- When a robot hand spreads, the ring finger is driven. This part must move the index finger the opposite way by about as much.
- Datum: its pivot, a shoulder screw on the palm's back plate. Shoulder 3 mm across and 1.5 mm long, head 5 mm across and 0.8 mm high.
- The ring finger's lever pin stands 21 mm to one side of the pivot, the index finger's 21 mm to the other. They travel 5 to 6 mm.
- Each lever has a link 17.9 mm long, which ends on this part with an M2 shoulder screw.
- The links' undersides run 2.35 mm above the plate. The links stay at least 3 mm to the side of the pivot's head.
- Load: up to 20 N in each link and 38 N on the pivot, when the drive stalls with the fingers spread. It gives the ring finger 0.29 N m, and the link then pulls 14.8 mm from that finger's axis.
- Two a year.

An arm with the pivot in its middle reverses the motion. Its ends lie 8 mm along the hand and 5 mm across it on opposite sides, so both arms are 9.4 mm long and the two fingers move nearly alike. With the fingers closed, each link pulls within 6° of square to its arm.

Height is short, so the part is 2.2 mm thick. The pivot's shoulder is shorter than that, so its head sinks into a 5.3 mm counterbore. That leaves 1.35 mm under a 1.5 mm shoulder: 0.15 mm of play, so the screw can be tight while the rocker turns. The bore carries 38 N / (3 × 1.35 mm) = 9 MPa, fine for bare 7075.

The M2 threads use the full thickness. It is milled from both faces; the counterbore and outline need only straight cuts.

CAD program (OpenSCAD, mm):

```openscad
// Rocker. The pivot's axis is z, and the back plate's face lies at z = -7.6; x runs along the hand to the fingertips, y toward the index finger.

$fn = 96;
eps = 0.01;

PALM_GAP = 7.6;
ROCKER_ARM = [8, 5];
LEVER_TOP = -5.3;
LEVER_END = 2.7;
SMALL_PIVOT = 3;
ROOT_HALF = [5, 6, 7.5];

CENTRE = [[0, 0]];
ROCKER_ENDS = [for (s = [1, -1]) s * ROCKER_ARM];

// Holes from a mouth down to a floor.
module hole(spots, diameter, mouth, floor) {
    for (spot = spots)
        translate([spot[0], spot[1], floor])
            cylinder(d = diameter, h = mouth - floor + eps);
}

difference() {
    translate([0, 0, -ROOT_HALF[2]])
        linear_extrude(LEVER_TOP + ROOT_HALF[2])
            hull() {
                circle(3.6);
                for (end = ROCKER_ENDS)
                    translate(end) circle(LEVER_END);
            }
    hole(ROCKER_ENDS, 2, LEVER_TOP, -ROOT_HALF[2] - eps);
    hole(CENTRE, 5.3, LEVER_TOP, 1.45 - PALM_GAP);
    hole(CENTRE, SMALL_PIVOT + 0.03, LEVER_TOP, -ROOT_HALF[2] - eps);
}
```
